Two camera cables plug into a crawler's deck, where a crew member in gloves connects them before each job. Something has to hold the two panel sockets upright above the deck.

Requirements, measured from the deck's top and its centre line:
- Two sockets with M16 x 1.5 threads, side by side and facing aft. Each has a hexagon of 19 across flats outside and a nut of 24 across flats inside.
- The socket's thread is 19 long, and the nut is 8 high.
- Mast posts stand 76 to each side, and a hand must get in between them.
- Two tail arms stand 40 to each side, where the cables plug in. They start 22 aft of the face that the sockets sit on, and are 35 high there.
- A snagged cable may pull each socket with 100 N.
- Oil, water jets and sand; no pocket that holds sludge.
- 12 a year.

A single upright plate does this without a box that would fill with sludge. It is laser-cut from 4 mm stainless 316 and welded to the deck along its 80 mm foot.

The sockets sit 42 apart. Their nuts measure about 28 over the corners, which leaves 14 between them for a spanner. The holes are 16.5 for the M16 threads and lie 46 above the deck, so a nut clears the deck by 32. The plate ends at 64, with its upper corners rounded to 18 so that they don't catch gloves or cables.

Two snagged cables bend the foot with 200 N x 46 mm = 9.2 Nm. Over 80 x 4 mm that is 43 MPa.

The sockets sit this high for the sake of gloves. With the holes at 26, which is enough for the nuts, a plug about 16 thick would leave 11 to the tail arm beside it, and the gap ahead of the arms is only 22, while a gloved finger needs about 25. At 46 the plugs' undersides are 38 above the deck, 3 higher than the arms, so fingers reach round them over the arms. Between the two plugs they have 26.

The model, in build123d:

```python
"""Socket plate, drawn lying flat: x points to the left, y up and z forward.

y is measured from the floor, so the deck's top is at y = 151.
"""

from build123d import *

DECK_Z = 151
DECK_T = 4
SOCKET_THREAD = 16
SOCKET_AT = (21, 197)  # the plugs lie above the tail arms, with room for gloves
SOCKET_PLATE = (80, 64)
SIDES = (-1, 1)  # right, left


def outline(*corners):
    """A flat face through (x, y) or (x, y, corner radius)."""
    with BuildSketch() as face:
        points = [c[:2] for c in corners]
        area = sum(a[0] * b[1] - b[0] * a[1] for a, b in zip(points, points[1:] + points[:1]))
        Polygon(*(points if area > 0 else points[::-1]), align=None)
        for x, y, r in (c for c in corners if len(c) > 2):
            fillet(face.vertices().sort_by_distance((x, y, 0))[0], r)
    return face.sketch


def paired(*spots):
    """Places across the robot, first on the right and then on the left."""
    return [(side * y, z) for side in SIDES for y, z in spots]


half, top = SOCKET_PLATE[0] / 2, DECK_Z + SOCKET_PLATE[1]
with BuildPart() as plate:
    with BuildSketch():
        add(outline((-half, DECK_Z), (half, DECK_Z), (half, top, 18), (-half, top, 18)))
        with Locations(*paired(SOCKET_AT)):
            Circle(SOCKET_THREAD / 2 + 0.25, mode=Mode.SUBTRACT)
    extrude(amount=DECK_T)

result = plate.part
```
